Two doors close a valve box on a truck and meet in the middle of its front, with a 3 mm gap between them and nothing behind it yet. The front is a 2 mm sheet with an opening 605 mm wide and 526 mm high; the doors lie flush with it, and the tongue of the right-hand door's latch turns 28 mm behind the outside face and reaches 20 mm past the middle. The upright that the doors shut against must stand a 500 N shove at half height; 120 are needed a year.

The upright has to fill the space between the doors' backs, 2 mm in, and the latch tongue at 28 mm. Square tube of 25 x 25 x 2 mm does that and leaves the tongue 1 mm of play. Each door laps it by 11 mm, and the tongue reaches 7.5 mm beyond its far edge.

It is 570 mm long, so that it overlaps the sheet by 22 mm above and below the opening, where it is welded on from behind. Seen as a beam over the 526 mm opening, a 500 N shove gives 66 Nm, and about 55 MPa in mild steel S235.

It needs no holes: two saw cuts, then paint with the box.

The part in CadQuery (millimetres):

```python
"""Box mullion."""

import cadquery as cq

CATCH_BAR = (25, 25, 2)
BOX_DOOR = (298, 520)

width, height, wall = CATCH_BAR
radius = 2 * wall
start = -BOX_DOOR[1] / 2 - 25
end = BOX_DOOR[1] / 2 + 25
length = end - start

bore = (
    cq.Workplane("XY", origin=(0, 0, start))
    .rect(width - 2 * wall, height - 2 * wall)
    .extrude(length)
    .edges("|Z")
    .fillet(radius - wall)
)

result = (
    cq.Workplane("XY", origin=(0, 0, start))
    .rect(width, height)
    .extrude(length)
    .edges("|Z")
    .fillet(radius)
    .cut(bore)
)
```
